- Job: guard the soldered back of a motor socket, at up to 48 V, and the last stretch of its wires, on the far side of a moving carriage.
- Yearly need: 200.
- Datum: the front lower corner of the side plate's outer face; x rearward, y outward, z up.
- Side plate: aluminium, flat up to z 37.5, may be tapped. A keeper continues the face below z 0.
- Socket holder: x 44.5 to 51.5, z −0.5 to 24, out to y 11.7. The plug enters from the rear; the socket's axis is at y 6, z 17.5. Its body, 9 mm across, reaches forward to x 33.5, where the wires are soldered; a ring nut, 11 mm across and 2.5 mm thick, sits on it against the holder's front.
- Wires: one sleeved bundle of six. It comes down the front of a cable duct and arrives from the front at about y 6.5, z 20.5.
- Duct: x −10 to 0, underside at z 33.5, end at y 13.5.
- Room: out to y 29.
- Only hands load it. Clean room at 20 °C.

Wires enter at the front and the plug at the rear, so the cover is a short tunnel, closed on its fourth side by the side plate from x 0 rearward. The first 10 mm stand out ahead of the plate, below the duct, and are open on that side; only sleeved wires lie there.

- **Two pockets, 12 mm deep.** The rear one clears the socket holder by 0.3 mm outward and 0.4 mm above and below. A narrower channel, z 10.5 to 24.4, runs forward from it and out through the front. The outer wall is 1.5 mm.
- **Stepped top.** At the rear it stops at z 26.5, just above the pocket. At the front it rises to z 33.3, which makes room for a screw above the channel and closes up to the duct with a 0.2 mm gap.
- **Two M2.5 screws,** one above the channel and one below it, ahead of the socket. Only hands load the cover, so two are enough. Their heads are sunk.
- **6061-T6, milled from flat bar,** then tumbled and anodised. The outline and both pockets are plain cutter work, and a mould would not pay at this volume.

The part in OpenSCAD (millimetres):

```openscad
// Far cover. Here x counts from the carriage's middle: add 92.5 for x from the brief's datum. y and z are the brief's.

$fn = 96;
eps = 0.01;

M2_5_CLEARANCE = 2.9;
M2_5_COUNTERBORE = 5.2;
SIDE_H = 51.5;
DUCT_H = 18;
COVER_X = [-102.5, -41];
COVER_T = 13.5;
COVER_GAP = 0.2;
COVER_DEPTH = 12;
POCKET_R = 3.5;
NOTCH_Z = SIDE_H - DUCT_H - COVER_GAP;
FAR_COVER_Z = [-2.5, 26.5];
FAR_COVER_STEP = [-80, -72];
FAR_COVER_SCREWS = [[-87.5, 28], [-70, 3]];
HOLDER_T = 7;
HOLDER_Z = [-18, 6.5];
SOCKET_Z = 17.5;
HOLDER_X = COVER_X[1] - HOLDER_T / 2;

OPEN = 10;  // an open pocket runs out so far past the edge
SINK = 2.7;
ROOM_Z = [SOCKET_Z + HOLDER_Z[0] - 0.4, SOCKET_Z + HOLDER_Z[1] + 0.4];

// Extrudes an outline in x and z from y = from to y = to.
module extrude_y(from, to) {
    translate([0, to, 0])
        rotate([90, 0, 0])
            linear_extrude(to - from)
                children();
}

module outline() {
    front = COVER_X[0];
    rear = COVER_X[1];
    bottom = FAR_COVER_Z[0];
    top = FAR_COVER_Z[1];
    // rounds the inner corner at the foot of the step
    offset(r = -8)
        offset(delta = 8)
            polygon([
                [front, bottom], [rear, bottom], [rear, top],
                [FAR_COVER_STEP[1], top], [FAR_COVER_STEP[0], NOTCH_Z], [front, NOTCH_Z]
            ]);
}

// A pocket that is milled out from the near face, between two corners in x and z.
module pocket(corner, opposite) {
    extrude_y(-eps, COVER_DEPTH)
        offset(r = POCKET_R)
            offset(delta = -POCKET_R)
                translate(corner)
                    square(opposite - corner);
}

// A through hole for a screw, with its head sunk in the far face.
module screw_hole() {
    rotate([90, 0, 0]) {
        translate([0, 0, -eps])
            cylinder(d = M2_5_CLEARANCE, h = COVER_T + 2 * eps);
        translate([0, 0, -eps])
            cylinder(d = M2_5_COUNTERBORE, h = SINK + eps);
    }
}

difference() {
    extrude_y(0, COVER_T)
        outline();

    // socket room
    pocket([HOLDER_X - HOLDER_T - POCKET_R, ROOM_Z[0]], [COVER_X[1] + OPEN, ROOM_Z[1]]);

    // cable way
    pocket([COVER_X[0] - OPEN, SOCKET_Z - 7], [HOLDER_X, ROOM_Z[1]]);

    // screws
    for (p = FAR_COVER_SCREWS)
        translate([p[0], COVER_T, p[1]])
            screw_hole();
}
```
